Each track of a crawler runs round a frame made of two upright plates, 96 mm apart. This part is the outer one. The datum is the sprocket's axis: y forward, z up, in mm.

- Four rollers at y 206, 336, 466 and 596, z -75, and one above at y 261, z 75. Their 20 mm axles have flats 17 mm apart, must not turn, and go in and out with the roller complete. The ground pushes the lower ones up, with up to 1.3 kN on this plate; the upper one carries only the track's own weight. An M12 bolt in each axle's end draws a 44 mm washer, or a 64 mm cap on the upper one, against this plate's outer face, and so keeps the axle in its place when the machine is lifted.
- The idler's axle slides along z 0 from y 788 to 838, on a guide block 44 × 28.
- Two tensioning nuts, 30 mm across flats, lie behind the plate at z 0 between y 385 and 425. A spanner must reach them from outside.
- The track's inside lies at z ±130; sprocket teeth reach 151 from the datum.
- Wet grit must be able to get out.
- Cross plates are welded between the pair.
- Ten a year.

All the interfaces lie in one plane, so one laser-cut blank of 5 mm S235 carries them without machining. It is 727 mm long, too long for a deburring drum, and gets its edges chamfered by a cutter.

The axles sit in open slots 17.4 mm wide, which hold the flats. The lower four open downward, so the ground's push seats each axle at the closed end: the axle ends 1 mm short of the outer face, and 1,300 N on 17 × 4 mm is 19 MPa. The upper slot opens upward, as the track's weight presses down; a hump in the top edge gives it depth. Flared mouths help the axles in.

The idler's block runs in a slot 94 × 29 mm, whose ends limit its 50 mm of travel. An 80 mm hole gives the spanner room to swing on both nuts.

A 44 mm hole near the rear lets grit wash out, and the lower edge is scalloped between the rollers. The plate stays at least 20 mm inside the track's runs.

CAD program (CadQuery, mm):

```python
"""Outer frame plate. X runs forward, Y up and Z through its thickness; the sprocket's axis lies at X 204, Y 172.5."""

import math

import cadquery as cq


def spread(first, last, count):
    return [first + (last - first) * k / (count - 1) for k in range(count)]


TRACK_PITCH = 72
TRACK_LINKS = 35
TEETH = 12
TRACK_R = 172.5
INNER_R = 130
AXLE_Z = TRACK_R
SPROCKET_Y = 204
WHEELBASE = (TRACK_LINKS - TEETH) * TRACK_PITCH / 2
IDLER_Y = SPROCKET_Y + WHEELBASE
AXLE_PLAY = 0.4
SLOT_FLARE = 3
ROLLER_D = 110
ROLLER_Z, CARRIER_Y, CARRIER_Z = AXLE_Z - INNER_R + ROLLER_D / 2, 465, AXLE_Z + INNER_R - ROLLER_D / 2
ROLLERS = [(y, ROLLER_Z) for y in spread(410, 800, 4)] + [(CARRIER_Y, CARRIER_Z)]
FRAME_T, FRAME_GAP = 5, 96
FRAME_Y0, FRAME_KNEE, FRAME_BROW, FRAME_Y1, FRAME_Z0, FRAME_Z1, FRAME_NOSE, FRAME_ROUND = 365, 875, 1040, 1092, 74, 260, 38, 15
FRAME_HUMP, FRAME_HUMP_W, FRAME_SCALLOP, FRAME_SCALLOP_W = 22, 56, 22, 34
FRAME_HOLES = [((402, 208), 44), ((602, 188), 80)]  # wash-out hole; hole that passes a 30 mm spanner
TENSION = (-40, 10)
SLIDER_L = 44
SLIDER_H = 28
SLIDER_R = 3
SLIDE_PLAY = 1
ROLLER = dict(bearing=(20, 47, 14), clip=(49.5, 1.75), collar=26, flats=17, land=25, span=FRAME_GAP, cheek=FRAME_T)  # 6204


def axle_slot(wheel, depth):
    """Open toward +Y, with a flared mouth: it keeps the axle from turning, and the load holds the axle against its end."""
    half = (wheel["flats"] + AXLE_PLAY) / 2
    r = (wheel["bearing"][0] + AXLE_PLAY / 2) / 2
    drop = math.sqrt(r**2 - half**2)
    return (
        cq.Workplane("XY")
        .moveTo(-half, -drop)
        .threePointArc((0, -r), (half, -drop))
        .lineTo(half, depth - SLOT_FLARE)
        .lineTo(half + 2 * SLOT_FLARE, depth + SLOT_FLARE)
        .lineTo(-half - 2 * SLOT_FLARE, depth + SLOT_FLARE)
        .lineTo(-half, depth - SLOT_FLARE)
        .close()
        .extrude(FRAME_T)
    )


between = [(a[0] + b[0]) / 2 for a, b in zip(ROLLERS[:3], ROLLERS[1:4])]
scallops = [p for y in between for p in ((y - FRAME_SCALLOP_W / 2 - FRAME_SCALLOP, FRAME_Z0), (y - FRAME_SCALLOP_W / 2, FRAME_Z0 + FRAME_SCALLOP),
                                         (y + FRAME_SCALLOP_W / 2, FRAME_Z0 + FRAME_SCALLOP), (y + FRAME_SCALLOP_W / 2 + FRAME_SCALLOP, FRAME_Z0))]
hump = [(CARRIER_Y + FRAME_HUMP_W / 2 + FRAME_HUMP, FRAME_Z1), (CARRIER_Y + FRAME_HUMP_W / 2, FRAME_Z1 + FRAME_HUMP),
        (CARRIER_Y - FRAME_HUMP_W / 2, FRAME_Z1 + FRAME_HUMP), (CARRIER_Y - FRAME_HUMP_W / 2 - FRAME_HUMP, FRAME_Z1)]
outline = [(FRAME_Y0, FRAME_Z0), *scallops, (FRAME_KNEE, FRAME_Z0), (FRAME_Y1, AXLE_Z - FRAME_NOSE), (FRAME_Y1, AXLE_Z + FRAME_NOSE),
           (FRAME_BROW, FRAME_Z1), *hump, (FRAME_Y0, FRAME_Z1)]
plate = cq.Workplane("XY").polyline(outline).close().extrude(FRAME_T).edges("|Z").fillet(FRAME_ROUND)

slider_window = (
    cq.Workplane("XY", origin=(IDLER_Y + sum(TENSION) / 2, AXLE_Z, 0))
    .rect(SLIDER_L + TENSION[1] - TENSION[0], SLIDER_H + SLIDE_PLAY)
    .extrude(FRAME_T)
    .edges("|Z")
    .fillet(SLIDER_R)
)
plate = plate.cut(slider_window)

roller_slot = axle_slot(ROLLER, ROLLER_Z - FRAME_Z0).rotate((0, 0, 0), (0, 0, 1), 180)
for x, y in ROLLERS[:-1]:
    plate = plate.cut(roller_slot.translate((x, y, 0)))
carrier_slot = axle_slot(ROLLER, FRAME_Z1 + FRAME_HUMP - CARRIER_Z)
plate = plate.cut(carrier_slot.translate((CARRIER_Y, CARRIER_Z, 0)))

for place, d in FRAME_HOLES:
    plate = plate.cut(cq.Workplane("XY").moveTo(*place).circle(d / 2).extrude(FRAME_T))

result = plate
```
